A steel bar, 16 wide and 20 high, plugs into a rail and holds the hip hinge of a leg exerciser. By itself it reaches only 105 mm into the rail, and this part lengthens it.

The requirements:
1. It continues the bar's inner end, permanently, and slides with it in a socket of 16.5 x 20.5 with corners of radius 2.
2. At the socket's mouth the bar brings 171 N·m upright and 21 N·m sideways. The socket should see no more than 900 N at the inner end.
3. A spring catch is pushed through it lengthwise into the bar. The catch is 5 high and 11.5 across, or 11 with its pins squeezed in.
4. It is plugged in and out at every change of leg, and wiped.
5. Weight counts, since the machine is carried.
6. 600 a year.

Length settles the socket's load. At 105 mm the bar would press with 171 / 0.105 = 1,630 N. Another 100 mm brings that to about 830 N, inside the limit.

The catch must pass through, and weight counts, so the tail is a tube: 16 x 20 outside with a 2 mm wall. Its inside is 12 wide, just enough for the catch.

The moment fades toward the inner end. At the joint it is 83 N·m upright and 10 N·m sideways, about 156 MPa together, which S355 carries well under its yield of 355. The same steel also suits a butt weld to the bar.

The piece is sawn to length. That alone would leave sharp edges on its free end, which can cut a hand or a wiping cloth and score the socket. So this end has a chamfer of 0.5 mm round the outside, and the burr inside is taken off. After welding, the joint is ground flush so that it slides. The weld's root also stands inside, where the catch has only (12 - 11.5) / 2 = 0.25 mm a side, so it is filed back level with the tube's inner walls through the open end. Then the whole is chrome-plated. The outer corners have a radius of 2.5 and so clear the socket's 2.

CAD program (CadQuery, mm):

```python
"""Hip bar tail. Butt-welded to the bar's inner end and ground flush; the catch goes in through it."""

import cadquery as cq

HIP_BAR_W, HIP_BAR_H = 16, 20  # the bar stands on edge, for the thrust acts high above it
HIP_TAIL_L, HIP_TAIL_WALL = 100, 2  # with its tail of tube the bar reaches 205 into the rail, so that the socket bears it on a soft bed too
LEAD_IN = 0.5  # chamfer round the free end

tail = (
    cq.Workplane("YZ")
    .rect(HIP_BAR_W, HIP_BAR_H)
    .extrude(HIP_TAIL_L)
    .edges("|X")
    .fillet(HIP_TAIL_WALL + 0.5)
    .faces("<X")
    .edges()
    .chamfer(LEAD_IN)  # the other end is welded to the bar
)
bore = (
    cq.Workplane("YZ")
    .rect(HIP_BAR_W - 2 * HIP_TAIL_WALL, HIP_BAR_H - 2 * HIP_TAIL_WALL)
    .extrude(HIP_TAIL_L)
    .edges("|X")
    .fillet(0.5)
)

result = tail.cut(bore)
```
